Lid over the parachute bay of a small unmanned aircraft. A spring throws it off in an emergency, and it pulls the 180 g parachute out by a lanyard.

- Datum: y aft from the rear face of the release plate, z up from the bay's floor, in mm.
- Opening: y = 8 to 241, 114 wide, corner radii 28 in front and 40 behind. The skin round it lies at z = 48 in front and falls to 35 at y = 249.
- Release plate, glued to the lid: 3 thick, top at z = 49, shoulders 32 wide and 2.5 deep, neck 22 wide. A pin holds it down.
- Spring: 12.5 outside, at y = 21, top at z = 47.8, pushing 6 N. It leaves with the lid.
- Rear latch bolt: 10 wide, tip at y = 249.5, underside at z = 24.1. The lid must slip off it as its front rises. The pocket round it is 20 wide, y = 234 to 253, with its floor at z = 21.
- Lanyard: tied in a notch 33 wide, y = -4 to 15.
- Suction: 10 N. Full sun.
- 3,000 a year.

Sunlight and a thin, curved shape with many small features point to injection-moulded ASA. The shell follows the skin and overlaps the opening by 8 mm all round. It is 1.6 mm thick measured upright, which leaves about 1.1 mm square to the skin at the steep rear corners. A lip 3 mm deep centres it with 0.4 mm of play.

The rear hook reaches 2 mm under the bolt. Its toe lies 10.7 mm below the rear edge about which the lid tips, so it swings forward and clears the bolt at 10.5°. No second release is needed.

In front, two lugs carry the release plate's shoulders, so the spring's force doesn't hang on glue alone. A cup 4 mm deep holds the spring's end coil. The lanyard goes through a 3 mm hole in a rib; the hole runs across the mould's opening direction, so it is drilled afterwards. A small scoop on top opens forward.

CAD program (build123d, mm):

```python
"""Parachute cover. The brief's zero lies at y = 73, z = 123 here."""

import math
from functools import cache
from build123d import *

NOSE_Y = -276
DRAFT = 1
PLY = 3  # plywood and ABS sheet
GLUE = 0.05  # bond line
WALL = 1.8
POD = [
    (NOSE_Y, 13, 41, 66, 53, 2, 2),
    (-269, 42, 29, 79, 55, 2, 2),
    (-249, 75, 21, 97, 60, 2.1, 2),
    (-215, 102, 14, 115, 67, 2.3, 2.1),
    (-160, 121, 7, 134, 75, 2.4, 2.1),
    (-90, 127, 1, 152, 85, 2.5, 2.2),
    (-10, 124, -2, 170, 94, 2.4, 2.3),
    (80, 117, -2, 171, 98, 2.3, 2.4),
    (170, 107, 0, 171, 100, 2.3, 2.4),
    (250, 92, 12, 169, 100, 2.4, 2.4),
    (325, 63, 32, 157, 100, 2.7, 2.4),
    (380, 39, 56, 138, 100, 3, 2.4),
    (410, 26, 74, 124, 100, 2.6, 2.3),
    (424, 16, 84, 115, 100, 2, 2),
]
COVER_Y, COVER_HALF, COVER_R, COVER_T = (73, 322), 65, (36, 48), 1.6
BAY_INSET, COVER_LIP = 8, 3
SCOOP, SCOOP_Z = [(208, 9, 9), (221, 6.5, 7), (234, 3, 3.5)], 169  # y, half width, height
COVER_PIVOT = (COVER_Y[1], 157.6)
HOOK_W, HOOK_GAP, HOOK_CATCH = 16, 0.5, 2  # its rear hook: width, gap to the bolt's tip, and how far it reaches under the bolt
COVER_PAD, COVER_LUG = 4.5, 2  # depth of the face that the release keeper is glued to, and of the lugs that it hangs on
EJECTOR_Y, EJECTOR_TOP, EJECTOR_CUP = 94, 170.8, (1, 4)  # cup: wall, depth
EJECTOR_D = 12.5
LATCH_H = 11
BOLT_OUT = 3.5
SLIDE_PLAY = 0.2
KEEPER_W = 32
COVER_LATCH = (COVER_Y[1] + HOOK_GAP + BOLT_OUT, 158)
RELEASE_KEEPER_Z = 172
RELEASE_KEEPER = (22, 27)
LANYARD_AT, LANYARD_HOLE, LANYARD_EYE = (-10, 80, 159), 3, (12, 4.5)  # the lanyard is tied through a rib under the cover: its length, and its reach below the hole
FLOOR_Z = 120
TAB_PLAY = 0.1


def block(x0, x1, y0, y1, z0, z1):
    return Solid.make_box(x1 - x0, y1 - y0, z1 - z0, Plane((x0, y0, z0)))


def upright(face, z0, z1):
    return Solid.extrude(Pos(0, 0, z0) * face, (0, 0, z1 - z0))


def flat(corners):
    return Face(Wire.make_polygon(corners))


def sideways(outline, x0, x1):
    """An outline of (y, z), drawn along x."""
    return Solid.extrude(flat([(x0, y, z) for y, z in outline]), (x1 - x0, 0, 0))


def both_sides(half):
    """The closed outline of a half that is given as (half width, y)."""
    return [*half, *((-x, y) for x, y in reversed(half))]


def faired(rows, count):
    """Rows at even steps, on curves that pass through the given ones and never overshoot them."""
    steps = [math.hypot(b[0] - a[0], max(abs(v - u) for u, v in zip(a[1:4], b[1:4]))) for a, b in zip(rows, rows[1:])]
    rates = [[(v - u) / h for u, v in zip(a, b)] for a, b, h in zip(rows, rows[1:], steps)]
    slopes = [rates[0], *([2 * p * q / (p + q) if p * q > 0 else 0 for p, q in zip(a, b)] for a, b in zip(rates, rates[1:])), rates[-1]]
    out = []
    for i in range(count):
        s, k = i * sum(steps) / (count - 1), 0
        while k < len(steps) - 1 and s > steps[k]:
            s, k = s - steps[k], k + 1
        t, h = s / steps[k], steps[k]
        out.append([(1 + 2 * t) * (1 - t) ** 2 * a + t * (1 - t) ** 2 * h * p + t * t * (3 - 2 * t) * b + t * t * (t - 1) * h * q for a, b, p, q in zip(rows[k], rows[k + 1], slopes[k], slopes[k + 1])])
    return out


def oval_point(y, half, high, mid, full, degrees):
    c, s = math.cos(math.radians(degrees)), math.sin(math.radians(degrees))
    reach = (abs(c) ** full + abs(s) ** full) ** (-1 / full)
    return Vector(-half * reach * c, y, mid + high * reach * s)


def hull(rows, count):
    """A smooth body along y through oval sections."""
    ovals = [[oval_point(y, half, *((top - mid, mid, above) if a < 180 else (mid - bottom, mid, below)), a) for a in range(0, 360, 15)] for y, half, bottom, top, mid, above, below in faired(rows, count)]
    return Solid.make_loft([Wire([Edge.make_spline(points, periodic=True, parameters=list(range(25)))]) for points in ovals])


def hump(rows, full=2):
    """A smooth half body on z = 0, through rows of y, half width and height; a negative height hangs below."""
    arches = [[oval_point(y, half, high, 0, full, a) for a in range(0, 181, 15)] for y, half, high in faired(rows, 14)]
    return Solid.make_loft([Wire([Edge.make_spline(points, parameters=list(range(13))), Edge.make_line(points[-1], points[0])]) for points in arches])


@cache
def pod_body():
    return hull(POD, 40)


def cover_plan(inset=0.0):
    with BuildSketch() as plan:
        Polygon(*both_sides([(COVER_HALF - inset, COVER_Y[0] + inset), (COVER_HALF - inset, COVER_Y[1] - inset)]), align=None)
        fillet(plan.vertices().group_by(Axis.Y)[-1], COVER_R[1] - inset)
        fillet(plan.vertices().group_by(Axis.Y)[0], COVER_R[0] - inset)
    return plan.sketch.face()


def scoop_room():
    (y, half, high), *rest = [(y, half - COVER_T, high - COVER_T + 1) for y, half, high in SCOOP]
    rest[-1] = (rest[-1][0] - COVER_T, *rest[-1][1:])
    return Pos(0, 0, SCOOP_Z - 1) * hump([(y - 2, half, high), *rest])


def cover_hook(room=False):
    """It hangs from the cover's rear edge, and its foot lies under the latch's bolt. room: what lies over that foot."""
    edge, top, lean = COVER_Y[1], COVER_PIVOT[1] + COVER_T / 2, math.tan(math.radians(DRAFT))
    foot = COVER_LATCH[1] - LATCH_H - SLIDE_PLAY / 2
    heel, toe, sole = edge + (top - foot) * lean, edge + HOOK_GAP + HOOK_CATCH, foot - WALL
    outline = [(edge, top), (heel, foot), (toe, foot)]
    outline += [(toe + 1, top + 1), (edge, top + 1)] if room else [(toe, sole), (heel - COVER_T + 0.2, sole), (edge - COVER_T, top)]
    with BuildPart() as hook:
        with BuildSketch(Plane.XZ.offset(-edge)), Locations((0, top + 1)):
            Trapezoid(HOOK_W, top + 1 - sole, 90 - 3 * DRAFT, rotation=180, align=(Align.CENTER, Align.MIN))
        extrude(amount=5, both=True)
        add(sideways(outline, -HOOK_W, HOOK_W), mode=Mode.INTERSECT)
    return hook.part


def cover_lugs(z0, z1):
    """The release keeper hangs between them, on its shoulders."""
    inner, outer = RELEASE_KEEPER[0] / 2 + 2 * TAB_PLAY, KEEPER_W / 2
    return [block(x0, x1, COVER_Y[0] - PLY, COVER_Y[0], z0, z1) for x0, x1 in ((-outer, -inner), (inner, outer))]


drilled = True

pad, (wall, deep) = RELEASE_KEEPER_Z - COVER_PAD, EJECTOR_CUP
eye_top, (long, below) = EJECTOR_TOP + COVER_T / 2, LANYARD_EYE
with BuildPart() as lip:
    add(upright(cover_plan(BAY_INSET + 0.4), FLOOR_Z, 195))
    add(upright(cover_plan(BAY_INSET + 0.4 + COVER_T), FLOOR_Z, 195), mode=Mode.SUBTRACT)
    add(Pos(0, 0, COVER_T / 2) * pod_body(), mode=Mode.INTERSECT)
    add(Pos(0, 0, -COVER_LIP) * pod_body(), mode=Mode.SUBTRACT)
with BuildPart() as cover:
    add(upright(cover_plan(), FLOOR_Z, 195))
    add(Pos(0, 0, COVER_T) * pod_body(), mode=Mode.INTERSECT)
    add(Pos(0, 0, SCOOP_Z) * hump(SCOOP))
    add(pod_body(), mode=Mode.SUBTRACT)
    add(lip.part)
    add(block(-KEEPER_W / 2, KEEPER_W / 2, COVER_Y[0], COVER_Y[0] + COVER_T, pad, RELEASE_KEEPER_Z + 0.1))
    add(cover_lugs(pad, pad + COVER_LUG))
    add(cover_hook())
    with BuildSketch(Plane.XY.offset(EJECTOR_TOP + 1)), Locations((0, EJECTOR_Y)):
        Circle(EJECTOR_D / 2 + wall + 0.2)
    extrude(amount=-deep - 1, taper=DRAFT)
    with BuildSketch(Plane.XY.offset(EJECTOR_TOP)), Locations((0, EJECTOR_Y)):
        Circle(EJECTOR_D / 2 + GLUE)  # the ejector's end coil is glued in, and leaves with the cover
    extrude(amount=-deep, taper=-DRAFT, mode=Mode.SUBTRACT)
    add(scoop_room(), mode=Mode.SUBTRACT)
    with BuildSketch(Plane.XY.offset(eye_top)), Locations(LANYARD_AT[:2]):
        Rectangle(COVER_T, long)  # the lanyard's eye
    extrude(amount=LANYARD_AT[2] - below - eye_top, taper=DRAFT / 2)
    if drilled:
        with Locations(LANYARD_AT):
            Cylinder(LANYARD_HOLE / 2, 2 * COVER_T, rotation=(0, 90, 0), mode=Mode.SUBTRACT)

result = cover.part
```
